The battery of a prosthetic forearm is changed daily by a wearer with one sound hand; this lid closes its bay.
- Datum: wrist axis, x forward from the wrist joint, z up, the whole leaning 12° to the thumb side; mm.
- The opening's rim runs through (x, z) (−221, 42), (−201, 14), (−186, 7), (−155, 11.5), (−104, 27), higher on the far side, and ends in a rounded nose at x −69.
- The outside continues the forearm's skin; the shell beside it is 2.5 thick, with free space under it at the nose.
- The rear shell has two ledges facing down at z 2.5, x −183 to −169, with inner faces at y −25.5 and 29.
- It opens without tools and has no loose pieces.
- Cradle and battery below reach z 28, on the thumb side.
- 50 are needed a year.

Without tools or loose pieces, the lid has to hook in at one end and snap at the other. A tongue at the nose goes under the shell. Two arms near the rear reach down to the ledges, and their barbs catch 0.6 mm under them. Squeezing the lid across the arms frees the barbs, and it lifts at the rear.

The arms are 10 mm wide, 1.6 mm thick and more than 20 mm long. Bending one by 0.6 mm strains it by 1.5 x 1.6 x 0.6 / 20² = 0.4 % at most, which ABS stands daily. The lid is filament-printed on its side, so that the layers run along the arms and don't peel.

The skin is cut from the forearm's own shape with a 2.5 mm wall. A 0.4 mm gap runs round the seam for the spread of the prints. Two bands, 4 mm wide, have no gap and rest on the rim, so the lid's height is set there. With their tops at the ledges' own height, z 2.5, the barbs would have no play at all, and an arm printed 0.1 mm short wouldn't snap in. So the tops lie 0.2 mm lower, at z 2.3, and the closed lid can lift by that much at the arms before the barbs hold it.

CAD program (FreeCAD, mm):

```python
"""Long cover. Squeezed across its hooks, it lifts at the rear."""

import math
import FreeCAD as App
import Part
from FreeCAD import Vector

FOREARM_ROWS = [(x, -w, w, z0, z1, n) for x, w, z0, z1, n in [
    (-230, 28, -20, 31, 2.2), (-214, 32, -20.5, 35, 2.2), (-195, 35, -20, 38, 2.2), (-168, 35, -16.5, 40, 2.2),
    (-140, 31, -13, 39, 2.3), (-117, 26.5, -12, 36, 2.3), (-96, 23.5, -13, 33.5, 2.3), (-70, 22, -16, 29.5, 2.2),
    (-48, 22, -20, 26.5, 2.1), (-27, 23, -22.5, 25, 2), (-3, 24, -24, 24, 2)]]
FOREARM_WALL = 2.5
LID = App.Placement(Vector(), App.Rotation(Vector(1, 0, 0), 12))  # the long cover leans toward the thumb side
LID_SEAM = [(-221, 42), (-216.5, 34), (-207, 21.5), (-201, 14), (-194, 9), (-186, 7), (-172, 7.5), (-155, 11.5), (-133, 18.5), (-104, 27)]
LID_NOSE = [(-104, -17), (-88, -10), (-75, -1), (-69, 7), (-74, 13.5), (-88, 16.5), (-104, 18.5)]
FAR_SIDE = LID * App.Placement(Vector(), App.Rotation(Vector(1, 0, 0), 45))
FAR_SEAM = [(-178, -23), (-155, -10), (-135, -1), (-104, 7.4)]  # on the finger side the seam runs higher
SNAP_X, SNAP_Y, SNAP_Z, SNAP_WIDTH, SNAP_ARM, BARB = -176, (-25.5, 29), 2.5, 10, 1.6, 0.6
SNAP_PLAY = 0.2  # between the barbs and the ledges above them, with the lid resting on the rim


def figure(points):
    """A closed outline of corners (x, y); a list between two corners is a curve through its points."""
    edges, last, through = [], points[0], []
    for point in [*points[1:], points[0]]:
        if isinstance(point, list):
            through = point
            continue
        if through:
            curve = Part.BSplineCurve()
            curve.interpolate([Vector(x, y, 0) for x, y in (last, *through, point)])
        else:
            curve = Part.LineSegment(Vector(*last, 0), Vector(*point, 0))
        edges.append(curve.toShape())
        last, through = point, []
    return Part.Face(Part.Wire(edges))


def prism(sketch, plane, length):
    """Extrudes a sketch from a plane."""
    solid = sketch.extrude(Vector(0, 0, length))
    solid.Placement = plane
    return solid


def side(sketch, y0, y1, at=LID):
    """A side view (x, z), extruded from y0 to y1."""
    return prism(sketch, at * App.Placement(Vector(0, y1, 0), App.Rotation(Vector(1, 0, 0), 90)), y1 - y0)


def plan(sketch, z0, z1, at=LID):
    """A top view (x, y), extruded from z0 to z1."""
    return prism(sketch, at * App.Placement(Vector(0, 0, z0), App.Rotation()), z1 - z0)


def cross(sketch, x0, x1, at=LID):
    """An end view (y, z), extruded from x0 to x1."""
    return prism(sketch, at * App.Placement(Vector(x0, 0, 0), App.Rotation(Vector(1, 1, 1), 120)), x1 - x0)


def ring(x, y0, y1, z0, z1, n):
    """The outline across X at x; n is 2 for an ellipse and more for a fuller section."""
    bend = lambda v: math.copysign(abs(v) ** (2 / n), v)
    turns = [k * math.pi / 400 for k in range(801)]
    fine = [Vector(x, (y0 + y1) / 2 + (y1 - y0) / 2 * bend(math.cos(t - 0.9)), (z0 + z1) / 2 + (z1 - z0) / 2 * bend(math.sin(t - 0.9))) for t in turns]
    run = [0]
    for a, b in zip(fine, fine[1:]):
        run.append(run[-1] + (b - a).Length)
    points, i = [], 0
    for k in range(20):
        s = run[-1] * k / 20
        while run[i + 1] <= s:
            i += 1
        points.append(fine[i] + (fine[i + 1] - fine[i]) * ((s - run[i]) / (run[i + 1] - run[i])))
    return closed(points)


def closed(points):
    curve = Part.BSplineCurve()
    curve.interpolate(Points=points, PeriodicFlag=True, Parameters=[float(k) for k in range(len(points) + 1)])
    return Part.Wire([curve.toShape()])


def even(rows, count=20):
    """Rows at even steps, on curves that pass through the given ones and never overshoot them."""
    steps = [math.hypot(b[0] - a[0], max(abs(v - u) for u, v in zip(a[1:5], b[1:5]))) for a, b in zip(rows, rows[1:])]
    rates = [[(v - u) / h for u, v in zip(a, b)] for a, b, h in zip(rows, rows[1:], steps)]
    slopes = [rates[0], *([2 * p * q / (p + q) if p * q > 0 else 0 for p, q in zip(a, b)] for a, b in zip(rates, rates[1:])), rates[-1]]
    out = []
    for i in range(count):
        s, k = i * sum(steps) / (count - 1), 0
        while k < len(steps) - 1 and s > steps[k]:
            s, k = s - steps[k], k + 1
        t, h = s / steps[k], steps[k]
        out.append([(1 + 2 * t) * (1 - t) ** 2 * a + t * (1 - t) ** 2 * h * p + t * t * (3 - 2 * t) * b + t * t * (t - 1) * h * q
                    for a, b, p, q in zip(rows[k], rows[k + 1], slopes[k], slopes[k + 1])])
    return out


def body(rows, inset=0.0):
    """A smooth solid along X through rows (x, y0, y1, z0, z1, n), inset under the skin."""
    rows = [(x, y0 + inset, y1 - inset, z0 + inset, z1 - inset, n) for x, y0, y1, z0, z1, n in rows]
    return Part.makeLoft([ring(*row) for row in even(rows)], True, False, False, 8)


def forearm_skin(inset=0.0):
    return body(FOREARM_ROWS, inset)


def lid_zone(gap=0.0):
    """All that lies above the long cover's seam."""
    rear, *seam, step = [(x + gap / 2 * (x < -190), z + gap) for x, z in LID_SEAM]
    first, *nose, last = [(x - gap * (x > -80), y + math.copysign(gap, 6 - y)) for x, y in LID_NOSE]
    start, *far, end = [(x, z + gap) for x, z in FAR_SEAM]
    beak = plan(figure([(first[0] - 12, first[1]), (first[0] - 1, first[1]), nose, (last[0] - 1, last[1]), (last[0] - 12, last[1])]), 17, 60)
    beak = beak.cut(side(figure([(-81 + gap, 15), (-120 + gap, 34), (-122, 15)]), -30, 30))  # ramp that leads the nose home
    zone = side(figure([rear, seam, (step[0] - gap, step[1]), (step[0] - gap, 60), (rear[0], 60)]), -50, 50)
    zone = zone.cut(side(figure([start, far, end, (end[0] + 5, end[1]), (end[0] + 5, -60), (start[0], -60)]), 10, 70, FAR_SIDE))
    return zone.fuse(beak)


face, back, top = -0.1, -0.1 - SNAP_ARM, -SNAP_PLAY
hook = [(back, 38), (back, -3.6), (back + 0.8, -3.6), (BARB, top - 0.6), (BARB, top), (face, top), (face, 38)]
tabs = Part.makeCompound([
    cross(figure([(y + out * math.copysign(1, y), SNAP_Z + z) for out, z in hook]), SNAP_X - SNAP_WIDTH / 2, SNAP_X + SNAP_WIDTH / 2)
    for y in SNAP_Y])
tabs = tabs.common(forearm_skin(1))

# hooks under the shell at the nose
tongue = Part.makeBox(9.5, 6, 8, Vector(-76, 3, 24)).transformed(LID.toMatrix())
tongue = tongue.common(forearm_skin(FOREARM_WALL + 0.1))
tongue = tongue.fuse(Part.makeBox(5.5, 6, 3.8, Vector(-76, 3, 24)).transformed(LID.toMatrix())).removeSplitter()

zone = lid_zone(0.4)
rim_zone = lid_zone()
for x in (-186, -110):  # pads that rest on the rim
    zone = zone.fuse(rim_zone.common(Part.makeCylinder(70, 4, Vector(x, 0, 0), Vector(1, 0, 0))))

part = forearm_skin().cut(forearm_skin(FOREARM_WALL))
part = part.common(zone)
part = part.fuse([tabs, tongue]).removeSplitter()

result = part
Part.show(result)
```
